Above a drone's onboard computer we want a small platform for two receivers, so that they see the sky. 20 a year.

Datum is the middle of the computer, nose +x. Four posts, 6 mm across with M3 threads, end at (±60, ±50) mm. The computer's heat sink, 96 × 86 mm, gives off 20 W and lies 8 mm below the post tops.

The satellite receiver and compass is a puck of 56 mm diameter and 36 g, centred at (−30, 0) mm. The radio receiver is 40 × 28 mm and weighs 22 g, centred at (35, 36) mm. Both are fixed from below by two M3 screws, 10 mm to each side of their centres in y. Nothing magnetic may sit near the compass. The aircraft works outdoors, in dew but not in rain.

With 58 g to carry, stiffness and heat matter more than strength. A flat plate of 2 mm 6061-T6 is enough; it isn't magnetic, and laser cutting needs no tool. It is tumbled and anodised.

The plate reaches 7 mm past the post centres, which makes it 134 × 114 mm with 7 mm corner radii. All eight holes are 3.4 mm, for M3.

It lies only 8 mm above the heat sink and would trap warm air, so I open it where no receiver sits. One window of 44 × 56 mm lies ahead of the puck and beside the radio receiver, and two of 52 × 18 mm flank the puck. Both receivers keep solid plate under them: the puck ends 28 mm from the centre line and the side windows begin at 31 mm.

CAD program (FreeCAD, mm):

```python
"""Avionics deck."""

import FreeCAD as App
import Part
from FreeCAD import Vector

M3_CLEAR = 3.4
PLATE = 2
COMPUTER_X = -155
DECK_POSTS = (120, 100)
GNSS_X = -185
RECEIVER_AT = (-120, 36)
UNIT_SCREW = 10  # half the spacing of the two screws under each small unit


def corners(length, width, x=0, y=0):
    return [(x + i * length / 2, y + j * width / 2) for i in (-1, 1) for j in (-1, 1)]


UNIT_HOLES = [(0, -UNIT_SCREW), (0, UNIT_SCREW)]
DECK_UNITS_AT = [(GNSS_X, 0), RECEIVER_AT]


def rounded_plate(length, width, radius, x=0, y=0):
    box = Part.makeBox(length, width, PLATE, Vector(x - length / 2, y - width / 2, 0))
    upright = [e for e in box.Edges if e.BoundBox.ZLength > PLATE / 2]
    return box.makeFillet(radius, upright)


def pierce(points, d):
    return [Part.makeCylinder(d / 2, PLATE, Vector(x, y, 0)) for x, y in points]


def windows(rows, radius=6):
    return [rounded_plate(length, width, radius, x, y) for x, y, length, width in rows]


deck = rounded_plate(DECK_POSTS[0] + 14, DECK_POSTS[1] + 14, 7)
openings = windows([(-24, 40, 52, 18), (-24, -40, 52, 18), (32, -14, 44, 56)])
holes = pierce(corners(*DECK_POSTS) + [(x - COMPUTER_X, y + dy) for x, y in DECK_UNITS_AT for _, dy in UNIT_HOLES], M3_CLEAR)
deck = deck.cut(openings + holes)

result = deck
Part.show(result)
```
